This shell closes the top of a 135 g camera quadcopter, 100,000 a year; sizes are in mm from the body's centre at the seam, nose to −y. The lower shell has a 57 waist, arms 13.6 wide at 72 out, 26.2 pods at (±60, ±60), a tongue 0.6 high lying 0.68 inside the skin, and six 1.7 screws reaching z 4.8 at (±24.2, 0) and 66 out on each arm, and carries a light board over a lens in each arm, 40.4 to 60 out with its top at z −2.3; the two shells may shrink differently by 0.17 %. Bells 17 across turn in the pods under blades that sweep from z 16, a battery 31 wide with its top at z 4.5 and catches 0.8 proud enters at the rear, the main board (43 wide, top at z 6.5) has a notch from x −5 to −1 ahead of y −17.5, a 2.2 × 5.2 slot at (1.6, −7.5) and an accessory socket at (0, 8), and a 24.2 × 29.9 hatch rests at z 11.9 with 3 wide side hooks at y 4.5 that catch at z 8.7.

The shell must locate on its partner, clear the rotors and hold the battery down. At this volume it is an ABS injection moulding with a 1.2 mm skin. Pod mouths, hatch pocket and screw bosses all lie along the mould's opening.

The skin is 15.5 mm high at the centre and falls toward the arms, so it stays below the blades. Each pod mouth is 18 mm, which leaves 0.5 mm round the bell.

A 0.17 % difference in shrinkage moves the waist by 0.05 mm and a pod by 0.14 mm. The step for the tongue therefore has 0.06 mm of play at waist and arms, and 0.18 mm round the pods.

Ribs end 0.25 mm above the battery. One more rib passes through the board's slot to hold the pack's nose, with a ramp toward the mouth so that the pack does not catch on it.

The hatch pocket has a 1 mm floor with a 10 × 6 mm port over the socket. Its hook slots are 4.6 mm long, so the hatch can swing back as it tips open.

The part in build123d (millimetres):

```python
"""Upper shell, nose to -y; z = 0 is the floor, 48.5 below the seam."""

import math
from functools import cache
from build123d import *

SPAN = 120  # between neighbouring motors
SEAM = 48.5
WAIST = 57
NECK_W, NECK_AT = 13.6, 72  # an arm's width, and how far from the centre
FLANK_END = 50.5  # the flank runs this far along x, into the pod
CROWN = (15.5, 5.5, 55, 2, -0.2)
BELLY = (13.2, 4.5, 54, 4, 0.9)
POD_D, POD_RISE, POD_DROP = 26.2, 14, 11.5  # a pod is two half ellipsoids
POD_TOP, POD_FOOT, POD_MOUTH, POD_EDGE = 57.6, 39.5, 18, 0.5
NECK_BLEND = 2.5
WALL = 1.2
THIN = 1.0
DRAFT, RIB_DRAFT = 1, 0.6
SKIRT, LIP_H, LIP_PLAY = 0.62, 0.6, 0.06  # stepped lip along the seam
POD_PLAY = 0.18  # of the lip round a pod, where the two shells shrink apart the most
ARMS = (-45, 45, 135, 225)
MOTOR_AT = SPAN / math.sqrt(2)
BIG_PILOT = 1.35
BIG_BOSS = 3.6
NECK_SCREW_AT = 66
WAIST_SCREW_X = 24.2
PILOT_DEEP = 6.5
HATCH_W, HATCH_REAR, HATCH_FRONT, HATCH_R = 24.2, 15.1, -14.8, 7.5
HATCH_CHEEK = (11.3, -5.5)  # where its side turns into the round front
HATCH_GAP = 0.15
POCKET_Z, PORT_W, PORT_L, PORT_Y = 60.4, 10, 6, 8  # pocket for the hatch, and port over the accessory socket
HOOK_Y = 4.5
HOOK_W = 3
HOOK_Z = 57.2
HOOK_SWING = 1.3
PACK_W = 31
PACK_FOOT = 40.5
PACK_TOP = 53
PACK_REAR = 36
PACK_EDGE = 2.8
BAY_PLAY = 0.25
CATCH_TOP = 50.6
CATCH_BUMP = 0.8
SMALL_BOARD_T = 0.8
HOLD_X = 11
HOLD_FRONT = (-3, -18.2)
KEEPER_AT, KEEPER_L, KEEPER_RAMP = (1.6, -7.5), 3.8, (2.4, 1.1)  # holds the pack's nose down before it meets the contact blades of its plug
PACK_Z = (PACK_FOOT + PACK_TOP) / 2
BAY_X = PACK_W / 2 + BAY_PLAY
BOARD_W = 43
LENS_SEAT = 44.4
FIN_AT, FIN_L, FIN_T = 58.5, 3, 1.3  # backs the light board against a finger on the lens
LIGHT_TOP = LENS_SEAT + THIN + SMALL_BOARD_T


def peg(x, y, root, tip, d, draft=DRAFT):
    """A drafted boss or core pin along z, d across at its tip."""
    way = math.copysign(1, tip - root)
    plane = Plane(origin=(x, y, root), x_dir=(1, 0, 0), z_dir=(0, 0, way))
    if not draft:
        return Solid.make_cylinder(d / 2, abs(tip - root), plane)
    return Solid.make_cone(d / 2 + abs(tip - root) * math.tan(math.radians(draft)), d / 2, abs(tip - root), plane)


def block(xs, ys, root, tip, draft=RIB_DRAFT, corner=0):
    """A drafted rib, pad or pocket along z, which spans xs and ys at its root."""
    with BuildPart() as solid:
        with BuildSketch(Plane.XY.offset(root)):
            with Locations((sum(xs) / 2, sum(ys) / 2)):
                sizes = abs(xs[1] - xs[0]), abs(ys[1] - ys[0])
                RectangleRounded(*sizes, corner) if corner else Rectangle(*sizes)
        extrude(amount=abs(tip - root), dir=(0, 0, math.copysign(1, tip - root)), taper=draft)
    return solid.part.solid()


def about(middle, width):
    return middle - width / 2, middle + width / 2


def polar(r, angle):
    return r * math.cos(math.radians(angle)), r * math.sin(math.radians(angle))


def flank(r):
    """Each flank is the curve y^2 - x^2 = flank(r): a hyperbola that opens a little toward the neck."""
    waist = WAIST / 2
    return waist**2 + (NECK_W * NECK_AT - waist**2) * (r**3 - waist**3) / (NECK_AT**3 - waist**3)


def flank_point(x):
    y = WAIST / 2
    for _ in range(12):
        y = math.sqrt(x * x + flank(math.hypot(x, y)))
    return Vector(x, y)


def rise_squared(x, y, form):
    """The square of the skin's height from the seam: a dome that falls along the arms and rounds off to the flanks."""
    centre, end, reach, fall, full = form
    r = math.hypot(x, y)
    across = ((y * y - x * x) / flank(r)) ** 2
    return (end + (centre - end) * math.exp(-((r / reach) ** fall))) ** 2 * (1 - across) * (1 + full * across)


def skin_section(along, side, inset):
    """A section of the skin from an arm's back to its flank; along runs from 0 at the waist to 1 in the pod."""
    form, arm, end = CROWN if side > 0 else BELLY, Vector(1, 1).normalized(), flank_point(FLANK_END)
    back, edge = arm * end.dot(arm) * along, flank_point(FLANK_END * along)

    def point(angle):
        p, e = back + (edge - back) * math.sin(math.radians(angle)), 1e-4
        z = math.sqrt(rise_squared(p.X, p.Y, form)) if angle < 90 else 0
        slope = [(rise_squared(p.X - dx, p.Y - dy, form) - rise_squared(p.X + dx, p.Y + dy, form)) / (2 * e) for dx, dy in ((e, 0), (0, e))]
        normal = Vector(*slope, 2 * z * side).normalized()
        if along == 1:
            normal -= arm * normal.dot(arm)
        return Vector(p.X, p.Y, SEAM + side * z) - normal * inset

    step = 90 / 8
    ways = [(point(step / 100) - point(-step / 100)) * 50, Vector(0, 0, (SEAM - point(90 - step / 100).Z) * 100)]
    return Edge.make_spline([point(k * step) for k in range(9)], ways, parameters=list(range(9)), scale=False)


def pod(side, inset):
    """Half a motor pod about the z axis."""
    radius, height = POD_D / 2 - inset, (POD_RISE if side > 0 else POD_DROP) - inset
    flat = POD_TOP - SEAM + inset if side > 0 else SEAM - POD_FOOT - inset
    with BuildPart() as half:
        with BuildSketch(Plane.XZ) as outline:
            Ellipse(radius, height)
            Rectangle(POD_D, flat, align=(Align.MIN, Align.MIN if side > 0 else Align.MAX), mode=Mode.INTERSECT)
            if not inset:
                fillet(outline.vertices().group_by(Axis.Y)[-1 if side > 0 else 0].sort_by(Axis.X)[-1], POD_EDGE)
        revolve(axis=Axis.Z)
    return half.part.solid().translate((0, 0, SEAM))


@cache
def skin(side, inset=0):
    """The airframe above (1) or below (-1) the seam as a solid, or the same lying inset inside it."""
    sections = [skin_section((k / 12) ** 1.3, side, inset) for k in range(13)]
    middle = Plane(origin=(0, 0, 0), z_dir=(1, -1, 0))
    cheek, last = Shell.make_loft([Wire([s]) for s in sections]).face(), sections[-1]
    other = last.mirror(middle)
    arm = [cheek, cheek.mirror(middle), Face(Wire([last, other, Edge.make_line(last @ 1, other @ 1)]))]
    faces = [face.rotate(Axis.Z, 90 * k) for k in range(4) for face in arm]
    rim = [e for e in Shell(faces).edges() if abs(e.center().Z - SEAM) < 1e-4]
    cross = Solid(Shell([*faces, Face(Wire(rim))])).fix()
    whole = cross.fuse(*[pod(side, inset).rotate(Axis.Z, a).translate(polar(MOTOR_AT, a)) for a in ARMS]).solid()
    if inset:
        return whole
    on = lambda kind: [e for f in whole.faces() if (f.geom_type == GeomType.BSPLINE) == kind and f.geom_type != GeomType.PLANE for e in f.edges()]
    necks = {e for e in on(True) if e in on(False)}
    return whole.fillet(NECK_BLEND, necks)


def seam_face(side, inset):
    return skin(side, inset).faces().filter_by(GeomType.PLANE).sort_by(SortBy.AREA)[-1]


def on_arms(*solids):
    """Copies on all four arms of what is drawn on an arm along +x."""
    return [solid.rotate(Axis.Z, a) for a in ARMS for solid in solids]


SHELL_SCREWS = [polar(NECK_SCREW_AT, a) for a in ARMS] + [(WAIST_SCREW_X, 0), (-WAIST_SCREW_X, 0)]


def hatch_outline(grow=0):
    half, (cheek_x, cheek_y) = HATCH_W / 2 + grow, HATCH_CHEEK
    rear, r = HATCH_REAR + grow, HATCH_R + grow
    with BuildSketch() as outline:
        with BuildLine():
            Line((0, rear), (half - r, rear))
            RadiusArc((half - r, rear), (half, rear - r), r)
            Line((half, rear - r), (half, 0))
            Spline((half, 0), (cheek_x + grow, cheek_y - grow / 4), (0, HATCH_FRONT - grow), tangents=((0, -1), (-1, 0)), tangent_scalars=(1, 1.45))
            mirror(about=Plane.YZ)
        make_face()
    return outline.face()


def hatch_prism(grow, low, high=SEAM + CROWN[0] + 2):
    return Solid.extrude(hatch_outline(grow).translate((0, 0, low)), (0, 0, high - low))


@cache
def bay_mouth():
    """The battery's way through the rear waist."""
    with BuildPart() as way:
        with BuildSketch(Plane.XZ.offset(-PACK_REAR - 5)):
            with Locations((0, PACK_Z)):
                RectangleRounded(2 * BAY_X, PACK_TOP - PACK_FOOT + 2 * BAY_PLAY, PACK_EDGE)
        extrude(amount=PACK_REAR + 5 - BOARD_W / 2 - 1)
    return way.part


def catch_way():
    """Lets the bumps of the battery's catches through the mouth."""
    return block(about(0, PACK_W + 2 * (CATCH_BUMP + BAY_PLAY)), (WAIST / 2 - 3, PACK_REAR + 5), SEAM, CATCH_TOP + BAY_PLAY)


def keeper():
    """Reaches through the main board to the battery's lid, with a ramp toward the mouth."""
    (x, y), (run, rise), tip = KEEPER_AT, KEEPER_RAMP, PACK_TOP + BAY_PLAY
    rear = y + KEEPER_L / 2
    with BuildPart() as fin:
        add(block(about(x, WALL + 0.3), about(y, KEEPER_L), POCKET_Z - THIN / 2, tip))
        with BuildSketch(Plane.YZ.offset(x)):
            Polygon((rear - run, tip), (rear, tip), (rear, tip + rise), align=None)
        extrude(amount=WALL, both=True, mode=Mode.SUBTRACT)
    return fin.part


@cache
def make_upper_shell():
    top, hold = SEAM + CROWN[0] + 1, PACK_TOP + BAY_PLAY
    pocket_wall = HATCH_W / 2 + HATCH_GAP
    with BuildPart() as inside:
        loft([hatch_outline(HATCH_GAP + THIN + (z - POCKET_Z + THIN) * math.tan(math.radians(DRAFT))).translate((0, 0, z)) for z in (POCKET_Z - THIN, top)])
        add([peg(x, y, top, SEAM, BIG_BOSS, RIB_DRAFT) for x, y in SHELL_SCREWS])
        add([peg(x, y, SEAM, SEAM + PILOT_DEEP, BIG_PILOT - 0.08, RIB_DRAFT) for x, y in SHELL_SCREWS], mode=Mode.SUBTRACT)
        for s in (1, -1):
            # ribs that hold the battery down, and the ledge that the hatch's hook catches under
            add(block(about(s * HOLD_X, WALL + 0.3), (BOARD_W / 2 + 0.5, WAIST / 2 + 4), top, hold))
            add(block((s * pocket_wall, s * (pocket_wall + THIN)), (HOOK_Y - HOOK_W / 2 - 1, HOOK_Y + HOOK_W / 2 + HOOK_SWING + 0.2), POCKET_Z - THIN, HOOK_Z))
        add(block(about(HOLD_FRONT[0], WALL + 0.3), (-WAIST / 2 - 4, HOLD_FRONT[1]), top, hold))
        add(skin(1, SKIRT), mode=Mode.INTERSECT)
    with BuildPart() as fins:
        roof = SEAM + math.sqrt(rise_squared(*polar(FIN_AT, 45), CROWN)) - WALL / 2
        add(on_arms(block(about(FIN_AT, FIN_L), about(0, FIN_T), roof, LIGHT_TOP + 0.15)))
    with BuildPart() as shell:
        add(skin(1))
        add(skin(1, WALL), mode=Mode.SUBTRACT)
        add(inside.part)
        extrude(seam_face(1, SKIRT) - [Face(Wire.make_circle(BIG_BOSS / 2 + 0.3, Plane((x, y, SEAM)))) for x, y in SHELL_SCREWS],
                amount=LIP_H + LIP_PLAY, dir=(0, 0, 1), mode=Mode.SUBTRACT)
        # the lip locates the shells at the waist and along the arms, and is eased round the pods
        add(on_arms(peg(MOTOR_AT, 0, SEAM, SEAM + LIP_H + LIP_PLAY, POD_D - 2 * (SKIRT + LIP_PLAY - POD_PLAY), 0)), mode=Mode.SUBTRACT)
        add([fins.part, keeper()])
        add([*on_arms(peg(MOTOR_AT, 0, SEAM + 2, top, POD_MOUTH, 0)), bay_mouth(), hatch_prism(HATCH_GAP, POCKET_Z)], mode=Mode.SUBTRACT)
        add(catch_way(), mode=Mode.SUBTRACT)
        with BuildSketch(Plane.XY.offset(POCKET_Z)):
            with Locations((0, PORT_Y)):
                RectangleRounded(PORT_W, PORT_L, 1)
            with Locations(*[(s * (pocket_wall - 1), HOOK_Y + HOOK_W / 2 + HOOK_SWING) for s in (1, -1)]):
                Rectangle(2, HOOK_SWING + HOOK_W + 0.3, align=(Align.CENTER, Align.MAX))
        extrude(amount=-THIN, mode=Mode.SUBTRACT)
    return shell.part


result = make_upper_shell()
```
